This foot goes under two of the four legs of a 15 kg spraying drone, and we need 1,000 a year. It must soften a landing at 1.5 m/s: its share is 4.2 J, and the push on the leg should stay under 500 N.

It sits on a plastic tee. Take as datum the point where the leg's axis meets the tee's barrel. The barrel is level, 24 mm across, and its axis is 38 mm above the ground. It runs 34 mm toward the toe and 30 mm the other way, where an 18 mm skid tube leaves it. A 30 mm sleeve for the leg rises from the barrel to 46 mm along its own axis. It leans 10° back from the toe and 17° to the left, seen from in front of the toe.

The foot goes on from the toe end. The ground is wet, stony and sprayed with crop chemicals.

The energy has to go into the 26 mm between barrel and ground, so the foot is a solid block of soft material. I choose skinned EVA foam, pressed in a mould: the skin keeps liquid out.

Foam of about 0.38 MPa at half its height, under 24 × 51 mm of barrel, pushes back with some 460 N. It is then 13 mm down and, if the push grows evenly, has taken only 3.0 J. To take all 4.2 J, the foot alone would go down 15 mm and push with some 550 N, which is over the limit. The leg bends too, 4 mm at 440 N, and with its help the push comes to some 480 N. That is only just under the limit. The round sole starts softer than this sum and so goes deeper, which may bring the push over 500 N: a drop test must confirm it before the foam's hardness is settled.

The boot is 38 mm wide at most and 68 mm long, with a round sole. It leans 8° after the leg. Its bore is 24.2 mm at the closed end and widens toward the mouth, so that the core draws out. It ends 34 mm from the datum, which leaves 17 mm of foam as a bumper at the toe.

The back of the crown is cut open, so the foot can slide past the leg's sleeve. Glue in the bore holds it.

The model, in CadQuery:

```python
"""Right foot. Its origin is where the leg's axis meets the tee's barrel; y points up and z toward the toe. At the front right and the rear left. Skinned EVA foam of 150 kg a cubic metre, 0.38 MPa at half its height: 26 mm of it lie under the tee."""

import math
import cadquery as cq

DRAFT = math.tan(math.radians(0.7))         # of moulded ribs, bosses and bores
SKID_Z, SPLAY, RAKE = 38, 17, 10
SLEEVE_D = 30
TEE_TOP = 46
TEE_D = 24
TEE_OUT = 34
FOOT_LEAN, FOOT_BORE, FOOT_WIDEST = 8, TEE_D + 0.2, 18
FOOT_ROWS = [(-17, 15.5, 16, 22), (-7, 17.3, 22, 32), (5, 18.5, 26, 37), (FOOT_WIDEST, 19, 27, 19 + (SKID_Z - 19) / math.cos(math.radians(FOOT_LEAN))), (30, 18, 24, 36), (39, 15.6, 18.5, 31), (45.5, 12, 12, 24.5), (49.5, 7.5, 4.5, 17), (51.3, 3, -2.5, 10)]


def spun(corners):
    """The solid of a half section (radius, z) turned about z."""
    return cq.Workplane("XZ").polyline(corners).close().revolve(360, (0, 0, 0), (0, 1, 0))


def peg(d, tip, root):
    """A boss or a cored hole: d across at its tip, with draft toward its root."""
    return spun([(0, tip), (d / 2, tip), (d / 2 + DRAFT * abs(root - tip), root), (0, root)])


def turn(axis, angle):
    return cq.Location(cq.Vector(0, 0, 0), cq.Vector(*axis), angle)


TEE = turn((1, 0, 0), -90) * turn((0, 1, 0), -SPLAY) * turn((0, 0, 1), 180)
LEAN = turn((1, 0, 0), RAKE)


def foot_skin():
    """A rounded boot along the skid, its sole outward of its crown."""
    def section(z, half, above, below):
        top, bottom = above - half, half - below
        return (
            cq.Workplane("XY", origin=(0, 0, z))
            .transformed(rotate=(0, 0, FOOT_LEAN))
            .moveTo(half, top)
            .threePointArc((0, above), (-half, top))
            .lineTo(-half, bottom)
            .threePointArc((0, -below), (half, bottom))
            .close()
            .val()
        )

    return cq.Solid.makeLoft([section(*row) for row in FOOT_ROWS])


def foot_room():
    """What a boot leaves free for its tee: the bore, the sleeve, and the way in for the sleeve."""
    bore = peg(FOOT_BORE, TEE_OUT, FOOT_ROWS[0][0] - 5)
    way_in = (
        cq.Workplane("YZ", origin=(-30, 0, 0))
        .polyline([(5, 6), (-40, 4), (-40, 60), (-5, 60)])
        .close()
        .extrude(60)
    )
    sleeve = [(0, 0), (11, 0), (SLEEVE_D / 2 + 0.2, 10), (SLEEVE_D / 2 + 0.2, TEE_TOP), (0, TEE_TOP)]
    slot = (
        cq.Workplane("XZ")
        .polyline(sleeve[1:4] + [(-x, z) for x, z in sleeve[3:0:-1]])
        .close()
        .extrude(40)
    )
    return bore.val().fuse(
        way_in.val().moved(TEE),
        spun(sleeve).val().moved(TEE * LEAN),
        slot.val().moved(TEE),
    ).clean() if RAKE == 0 else bore.val().fuse(
        way_in.val().moved(TEE),
        spun(sleeve).val().moved(TEE * LEAN),
        slot.val().moved(TEE * LEAN) if False else slot.val().moved(TEE),
    ).clean()


result = cq.Workplane(obj=foot_skin()).cut(foot_room(), clean=False)
```
